- Carries the float of a pool cleaner and slides along its two tubes, so the owner can trim the balance by hand.
- Datum: midway between the tubes; v square to both, y across.
- Tubes: 32 mm outside, axes at v = ±29, free for 258 mm between their end fittings. At least 200 mm of travel is wanted.
- O-ring, 31.5 x 2 mm, on the upper tube: squeezed by about a tenth, it gives the grip.
- It should stay put against the float's 0.8 N and move at 15 to 40 N.
- Float: 88 x 56 x 36 mm, above the upper tube. It turns about y on 8 mm studs that stand 6 mm out of its sides at mid-length, and must swing at least 50° each way from lying along the tubes.
- Under water, in chlorine and sun.
- One per cleaner, 30,000 a year.

The clamp rubs on the tubes and its arms must spring a little, so it is moulded in PP. The grade must be UV-stabilised, as plain PP turns brittle in the sun and the arms would crack.

Two rings joined by a web run on the tubes. They are 36 mm long, which leaves 222 mm of travel. In each bore, twelve guide ribs a side run out to the ends and clear the tube by 0.2 mm at the middle. The two rows are staggered and stop 2.6 mm apart, so they form the walls of a groove. This lets two interlocking mould pins form it without an undercut. In the upper bore the groove's floor is 1.8 mm from the tube, which squeezes the 2 mm ring by a tenth.

Two arms, 16 mm wide, spread from the upper ring and hold the float's axis at v = 86.5. There it swings 57.5 degrees each way before it meets the ring. Low cones inside the arms leave 0.5 mm beside the float. The eyes are 8.4 mm at their narrowest, loose enough for grit.

The model, in CadQuery:

```python
"""Float clamp. Slides along the tubes to trim the cleaner, on guide ribs that run out to both ends.
In the upper bore their two staggered rows form the walls of a groove, whose O-ring grips the tube and keeps the setting."""

import math
import cadquery as cq

DRAFT = 1
TUBE_V = 29
FACE_DRAFT = 0.55
WEB_T = 3.8
WEB_FLARE = 2.4
WEB_V = 12
WEB_WAIST = 3
SLIDER_L = 36
SLIDER_R = 20.6
SLIDER_END_R = 19.1
SLIDER_BORE_R = 16.2
SLIDER_HOLE = (8, 3)
GRIP_R = 17.8
GROOVE_W = 2.6
GUIDES, GUIDE_W = 12, 3
ARM = [(15.3, 37, 5.6), (24, 54, 4.8), (30, 72, 4.2), (31.5, 86, 4), (31.5, 96, 4)]  # y, v of its middle line, thickness
ARM_W, ARM_BLEND, FLOAT_V, ARM_BOSS_Y, STUD_D, STUD_PLAY = 16, 2.5, 86.5, 28.5, 8, 0.4  # the arms spring apart to let the float out


def lean(depth, angle=DRAFT):
    return depth * math.tan(math.radians(angle))


def side(y):
    """A sketch plane at y that looks toward -y, with x and z (or u and v) as its axes."""
    return cq.Workplane("XZ", origin=(0, y, 0))


def across(u):
    """A sketch plane square to the tubes, with y and v as its axes."""
    return cq.Workplane("YZ", origin=(u, 0, 0))


def ruled(wires):
    """A body with straight walls from section to section."""
    return cq.Workplane(obj=cq.Solid.makeLoft(wires, True))


def turned(points, v=0):
    """A body of revolution along the tubes, from its outline in u and radius."""
    return cq.Workplane("XY", origin=(0, 0, v)).polyline(points).close().revolve(360, (0, 0), (1, 0))


def post(at, d, y0, y1, angle=DRAFT):
    """A drafted pin across the cleaner: d at y0, narrowing toward y1."""
    length = abs(y1 - y0)
    return cq.Solid.makeCone(
        d / 2, d / 2 - lean(length, angle), length, cq.Vector(at[0], y0, at[1]), cq.Vector(0, y1 - y0, 0)
    )


def web(start, middle, end, hole):
    """The waisted web between two rings, with its oval window."""
    sections = []
    for u in (start, middle, end):
        half = WEB_T / 2 - lean(abs(u - middle))
        sections.append(
            across(u)
            .moveTo(half + WEB_FLARE, -WEB_V)
            .threePointArc((half, 0), (half + WEB_FLARE, WEB_V))
            .lineTo(-half - WEB_FLARE, WEB_V)
            .threePointArc((-half, 0), (-half - WEB_FLARE, -WEB_V))
            .close()
            .val()
        )
    waists = side(0).pushPoints([(start, 0), (end, 0)]).ellipse(WEB_WAIST, WEB_V - 2.5).extrude(10, both=True)
    return ruled(sections).cut(waists).cut(window((start + end) / 2, hole))


def window(u, hole):
    return ruled([
        side(y).moveTo(u, 0).ellipse(hole[0] + lean(abs(y), 5), hole[1] + lean(abs(y), 5)).val()
        for y in (-8, 0, 8)
    ])


def float_arm():
    sections = []
    for u in (-ARM_W / 2 - 1, 0, ARM_W / 2 + 1):
        outer, inner = (
            [(y + s * (thick / 2 - lean(abs(u), 1.5)), v) for y, v, thick in ARM] for s in (1, -1)
        )
        sections.append(
            across(u)
            .spline(outer)
            .lineTo(*inner[-1])
            .spline(inner[-2::-1], includeCurrent=True)
            .close()
            .val()
        )
    outline = (
        side(0)
        .moveTo(ARM_W / 2, FLOAT_V)
        .threePointArc((0, FLOAT_V + ARM_W / 2), (-ARM_W / 2, FLOAT_V))
        .lineTo(-ARM_W / 2 - 0.5, TUBE_V)
        .lineTo(ARM_W / 2 + 0.5, TUBE_V)
        .close()
        .extrude(-40)
    )
    return (
        ruled(sections)
        .intersect(outline)
        .union(post((0, FLOAT_V), ARM_W - 1, ARM[-1][0], ARM_BOSS_Y + 0.5))
        .union(post((0, FLOAT_V), ARM_W - 1.1, ARM_BOSS_Y + 0.5, ARM_BOSS_Y, 82))  # a low cone for the float to turn against
        .cut(float_eye())
    )


def float_eye():
    return post((0, FLOAT_V), STUD_D + STUD_PLAY + 0.15, ARM_BOSS_Y + 6, ARM_BOSS_Y, 0.7)


end, half = SLIDER_L / 2, GROOVE_W / 2
mouth = GRIP_R + lean(end)

sections = []
for u, lead in ((half, 0), (end - 0.6, 0), (end, 0.6)):
    r = SLIDER_BORE_R + lean(u - half, FACE_DRAFT) + lead
    sections.append(
        across(u)
        .moveTo(0, r)
        .rect(GUIDE_W - 2 * lean(u - half), mouth + 0.5 - r, centered=(True, False))
        .val()
    )
rib = ruled(sections)

bore = turned([(-end, 0), (-end, mouth), (0, GRIP_R), (end, mouth), (end, 0)])
for k in range(2 * GUIDES):
    bore = bore.cut(
        rib.rotate((0, 0, 0), (0, 0, 1), 180 * (k % 2)).rotate((0, 0, 0), (1, 0, 0), 180 * k / GUIDES)
    )

barrel = (
    cq.Workplane("XY")
    .moveTo(-end, SLIDER_END_R)
    .threePointArc((0, SLIDER_R), (end, SLIDER_END_R))
    .lineTo(end, 0)
    .lineTo(-end, 0)
    .close()
    .revolve(360, (0, 0), (1, 0))
)

# one half with its arm, blended where the arm meets the barrel
clamp = (
    barrel.translate((0, 0, TUBE_V))
    .union(barrel.translate((0, 0, -TUBE_V)))
    .union(float_arm())
    .edges(cq.selectors.BoxSelector((-10, 5, 35), (10, 30, 50), boundingbox=True))
    .fillet(ARM_BLEND)
    .intersect(cq.Workplane("XY").box(60, 60, 300, centered=(True, False, True)))
)
clamp = clamp.mirror("XZ", union=True).union(web(0.5 - end, 0, end - 0.5, SLIDER_HOLE))
for v in (TUBE_V, -TUBE_V):
    clamp = clamp.cut(bore.translate((0, 0, v)))

result = clamp
```
